A thin steel cover shields each track of a robot from outside. Five of these parts hold it off the track frame.

- Frame plate: 6.35 mm steel, with a 12.2 mm hole at each place.
- The cover's inner face lies 125.1 mm outside the frame plate's outer face. The cover is 2.3 mm thick.
- The cover comes off for cleaning, from outside only, with M8 × 16 button screws.
- Load: a knock against a wall or post, up to 1 kN across the outer end of one part.
- The five must stand square and at one length, or the cover is bent when it is screwed on.
- Mud, stones, water.
- Number needed: 300 a year.

A knock of 1 kN at 125 mm makes 125 N m at the foot. In a 22.225 mm round bar that is 116 MPa, a third of what S355 yields at, so this stock size is used as it comes.

Both ends are faced on the lathe, which sets the 125.1 mm length and keeps the ends square. The foot has a 12 mm spigot, 5 long. It finds the hole in the frame plate without a jig and stays inside the plate's thickness, while the shoulder round it stands flat for the weld.

The outer end is tapped M8 with 16 mm of thread. The screw reaches 13.7 mm into it, so it clamps the cover before it bottoms. A small chamfer takes off the outer edge.

The model, in CadQuery:

```python
"""Cover post."""

import cadquery as cq

T6 = 6.35
PITCH = {3: 0.5, 4: 0.7, 5: 0.8, 6: 1, 8: 1.25, 10: 1.5, 12: 1.75, 16: 2, 20: 2.5}
TAP_DRILL = {3: 2.5, 4: 3.3, 5: 4.2, 6: 5, 8: 6.8, 10: 8.5, 12: 10.2, 16: 14, 20: 17.5}
TRACK_X = 610
TUBE = 76.2
FRAME_OUT = TUBE / 2 + T6
COVER_X = 751
RIM_W = 28.575
POST_D = 22.225  # 7/8 inch bar
COVER_POST_L = COVER_X + RIM_W - TRACK_X - FRAME_OUT


def tapped(body, centres, m, depth):
    """Blind tapped holes under a plane, drilled three pitches deeper."""
    core, floor = TAP_DRILL[m] / 2, depth + 3 * PITCH[m]
    tool = (
        cq.Workplane("XZ")
        .polyline([(0, 0), (m / 2, 0), (m / 2, -depth), (core, -depth), (core, -floor), (0, -floor - 0.6 * core)])
        .close()
        .revolve(360, (0, 0, 0), (0, 1, 0))
    )
    for centre in centres:
        body = body.cut(tool.translate(centre))
    return body


POST_THREAD = 16


def make_cover_post():
    post = (
        cq.Workplane("XY")
        .circle(POST_D / 2)
        .extrude(COVER_POST_L)
        .faces(">Z")
        .edges()
        .chamfer(0.5)
    )
    spigot = cq.Workplane("XY").circle(6).extrude(-5).faces("<Z").edges().chamfer(0.5)
    return tapped(post.union(spigot), [(0, 0, COVER_POST_L)], 8, POST_THREAD)


result = make_cover_post()
```
